Button cells are dangerous if swallowed. This door keeps three of them inside a toy pod. Datum: underside of the pod's tail on its centre line; z up; y counted rearward from the pod's middle; mm.

- The opening is a recess 1.6 deep from y 50 to the tail's end at y 73.7. Rails at x ±12.6 flank it up to y 67; behind them it is as wide as the tail, 29.4, with 8.7 mm corners.
- In front of y 50 the tail's floor is 1.6 thick. Above it is a pocket 14.4 wide and 2.8 high, reaching forward to y 46.5.
- An M2 × 8 screw at y 69.5 enters a threaded insert above. Its waist is 1.4 across, its head 4 across and 1.6 high. It must stay with the door when undone.
- The hull has room for a boss 7.4 across there, up to z 3.4.
- It resists a 90 N pull at its front edge, and offers no edge to prise.
- 50,000 a year.

A pull at the front edge is the worst case, since the only screw is at the back. The door therefore hooks in at the front: a tab 14 mm wide and 2.2 mm thick reaches 2.5 mm over the tail's floor, with 0.1 mm of play. If only its tip bears, 90 N × 2.7 mm bends the root to 243 / 11.3 = 22 MPa. That suits ABS, but deserves a pull test.

The panel is 1.6 mm thick and fills the recess flush, with 0.2 mm at its edges, so a fingernail finds no hold.

A boss 6.6 mm across rises round the screw and gives depth to sink its head. The hole is 1.7 mm, wider than the waist but narrower than the M2 thread. The thread is run through it once and then can't fall out.

It is injection moulded, parted at the inner face. The mould forms the tab's underside directly, without a slide.

CAD program (FreeCAD, mm):

```python
"""Door. Closes the cell box; its tab hooks over the tail's floor, and a captive screw keeps children out.
Here z = 0 is the pod's middle, and the underside of the tail, the brief's datum, lies at z = -18."""

import math
import FreeCAD as App
import Part
from FreeCAD import Vector

DRAFT = 1
SLOPE = math.tan(math.radians(DRAFT))
PLAY = 0.2  # a side, in running fits
BOSS_D = 4.6
WELL_BORE = 4.8
SEAT = 1.5
UP, DOWN = Vector(0, 0, 1), Vector(0, 0, -1)


def mirrored(*corners):
    """The corners of a right half, followed by those of the left."""
    return [*corners, *((-x, y) for x, y in reversed(corners))]


def prism(points, along):
    """Extrudes the closed outline through points."""
    return Part.Face(Part.makePolygon([*points, points[0]])).extrude(along)


TAIL_W, TAIL_Y, TAIL_R, TAIL_DEEP = 30, 74, 9, 18
DOOR_Y, DOOR_T, DOOR_TAB_W, DOOR_TAB_T, DOOR_TAB_L, DOOR_TAB_PLAY = 50, 1.6, 14, 2.2, 2.5, 0.1
DOOR_RAIL_X, DOOR_RAIL_Y = 12.6, 67  # the door lies flush between two rails, which leave no edge to prise
DOOR_JOINT = Vector(0, 69.5, DOOR_T - TAIL_DEEP + 1.8)
CAPTIVE_WAIST = 1.4


def tail_plan(inset, z, height):
    half, end = TAIL_W / 2 - inset, TAIL_Y - inset
    block = Part.makeBox(2 * half, end - 25, height, Vector(-half, 25, z))
    corners = [e for e in block.Edges
               if abs(e.CenterOfMass.y - end) < 1e-4 and abs(abs(e.CenterOfMass.x) - half) < 1e-4]
    return block.makeFillet(TAIL_R - inset, corners)


def door_recess(inset, z, height):
    x, y = DOOR_RAIL_X - inset, DOOR_RAIL_Y + inset
    corners = (x, DOOR_Y + inset), (x, y), (TAIL_W - inset, y), (TAIL_W - inset, TAIL_Y + 2 - inset)
    return prism([Vector(cx, cy, z) for cx, cy in mirrored(*corners)], UP * height)


top, edge, tip = DOOR_T - TAIL_DEEP, DOOR_Y + PLAY, DOOR_Y - DOOR_TAB_L
hook = top + DOOR_TAB_PLAY

plate = tail_plan(TAIL_DEEP * SLOPE, -TAIL_DEEP, DOOR_T).common(door_recess(PLAY, -TAIL_DEEP, DOOR_T))

profile = [(edge + 3.4, top - 0.5), (edge + 3.4, top), (edge + 1.8, hook + DOOR_TAB_T), (tip, hook + DOOR_TAB_T),
           (tip, hook), (edge, hook), (edge, top - 0.5)]
tab = prism([Vector(-DOOR_TAB_W / 2, y, z) for y, z in profile], Vector(DOOR_TAB_W, 0, 0))
# the two upper edges that run across the tab
tab = tab.makeFillet(1, [e for e in tab.Edges
                         if abs(e.CenterOfMass.z - hook - DOOR_TAB_T) < 1e-4 and abs(e.CenterOfMass.x) < 1e-4])

boss_r = BOSS_D / 2 + 1
boss = Part.makeCone(boss_r, boss_r + 2.5 * SLOPE, 2.5, DOOR_JOINT, DOWN)
waist = Part.makeCylinder((CAPTIVE_WAIST + 0.3) / 2, SEAT, DOOR_JOINT, DOWN)
well_r = WELL_BORE / 2
well = Part.makeCone(well_r, well_r + 3 * math.tan(math.radians(0.6 * DRAFT)), 3, DOOR_JOINT + DOWN * SEAT, DOWN)

door = plate.fuse(tab).fuse(boss).removeSplitter()
door = door.cut(waist).cut(well).removeSplitter()

result = door
Part.show(result)
```
